Two red lamps are the tips of a toy robot's antennae; each lights when its side sees light. This is the lamp's body, which encloses the chip and holds the leads.

- Leads: two 0.5 mm wires, 2.54 mm apart. They reach the body 18.5 mm above the circuit board and 0.6 mm behind the line of their holes, leaning forward by 36 degrees. The body continues along that line.
- Nothing may stand higher than 26 mm above the board.
- The glow should be visible from the front, the sides and above.
- Supply: about 4.5 mA at 2 V.
- Children handle it, so no sharp edges at the tip.
- 40,000 a year; a common size that any distributor stocks is preferred.

A stock 3 mm lamp suits this, with its body cast in diffused red epoxy round the chip and leads. Epoxy seals the chip, grips the wires and is the lens as well.

The body is 3 mm across and 5 mm long. The last 1.5 mm is a full half sphere, which leaves no edge at the tip. It gathers light along the lamp's axis, so the epoxy must be the diffused, milky kind, which makes the whole body glow to the front and sides; a clear lamp would look dim from there. Leaning at 36 degrees from a base 18.5 mm up, its top comes to 22.8 mm, inside the 26 mm limit.

At the base is a flange, 3.5 mm across and 1 mm thick. The outer sides of the leads are 2.54 + 0.5 = 3.04 mm apart, just more than the body's diameter. Without the flange they would break out of the epoxy; with it about 0.2 mm of epoxy lies outside them. At 4.5 mA and 2 V the lamp gives off 9 mW, so heat doesn't affect the shape.

The part in CadQuery (millimetres):

```python
"""LED."""

import math
import cadquery as cq

LED_D, LED_L, LED_FLANGE_D, LED_FLANGE_T, LED_TILT = 3, 5, 3.5, 1, 36
LED_KINKS = [(0.8, 6.5), (-2.5, 15.8)]  # sideways and up
LED_NECK = 3.3


def polar(radius, angle):
    return radius * math.cos(math.radians(angle)), radius * math.sin(math.radians(angle))


LED_BASE = tuple(kink + neck for kink, neck in zip(LED_KINKS[-1], polar(LED_NECK, 90 - LED_TILT)))

lens = (
    cq.Workplane("XZ")
    .lineTo(LED_FLANGE_D / 2, 0)
    .lineTo(LED_FLANGE_D / 2, LED_FLANGE_T)
    .lineTo(LED_D / 2, LED_FLANGE_T)
    .lineTo(LED_D / 2, LED_L - LED_D / 2)
    .tangentArcPoint((0, LED_L), relative=False)
    .close()
    .revolve(360, (0, 0), (0, 1))
    .rotate((0, 0, 0), (1, 0, 0), -LED_TILT)
    .translate((0, *LED_BASE))
)

result = lens
```
